The rear panel of a delivery robot's cabin is a shallow tray, held through its side walls by M3 screws that lie 58 mm behind a flat bulkhead. This part bridges the distance at each screw: taking the inner face of the panel's side wall as the datum, the bulkhead has an M4 thread 15 mm inward at the same height, and the M3 screw comes in from outside, square to the wall. Staff take the panel off for service, so the M3 thread must last, and a hand pulling at the panel can load it sideways with 20 N; 8,000 a year, dry and indoors.

Two faces at right angles, 58 mm apart at the screw, call for a simple angle. It is laser-cut from 2 mm S235, bent once and zinc-plated. Steel keeps so thin a leg stiff enough.

- **Foot:** 24 mm long, with a 4.5 mm hole 15 mm from the heel for the bulkhead's screw.
- **Leg:** 63 mm high, lying flat against the panel's side wall, with the M3 thread at 58 mm.
- **Thread:** a clinch nut, since 2 mm of sheet gives an M3 screw only four turns and the panel comes off repeatedly.
- **Width:** 16 mm. A pull of 20 N acts 54 mm from the bend on a section of 16 x 2² / 6 = 10.7 mm³, so the stress is 101 MPa, under half of the 235 at which the steel yields.

The angle is symmetrical across its width, so one shape serves both sides of the cabin.

The part in CadQuery (millimetres):

```python
"""Panel stay."""

import cadquery as cq

CLEAR = {3: 3.4, 3.5: 3.9, 4: 4.5, 5: 5.5, 6: 6.6}  # ISO 273 clearance holes
CLINCH = {3: 4.2, 4: 5.4, 6: 8.7}
SHEET = 2
ANGLE_LEG, ANGLE_HOLE = 24, 15
BULKHEAD_X = 152
PANEL_SCREW_X = 212


def angle(foot, leg, width, t):
    """An angle with its heel at the origin, its foot along x and its leg along z."""
    return (
        cq.Workplane("XZ")
        .moveTo(foot, 0)
        .lineTo(2 * t, 0)
        .tangentArcPoint((0, 2 * t), relative=False)
        .lineTo(0, leg)
        .lineTo(t, leg)
        .lineTo(t, 2 * t)
        .tangentArcPoint((2 * t, t), relative=False)
        .lineTo(foot, t)
        .close()
        .extrude(width / 2, both=True)
    )


reach = PANEL_SCREW_X - BULKHEAD_X - SHEET
result = (
    angle(ANGLE_LEG, reach + 5, 16, SHEET)
    .cut(cq.Workplane("XY").center(ANGLE_HOLE, 0).circle(CLEAR[4] / 2).extrude(SHEET))
    .cut(cq.Workplane("YZ").center(0, reach).circle(CLINCH[3] / 2).extrude(SHEET))
)
```
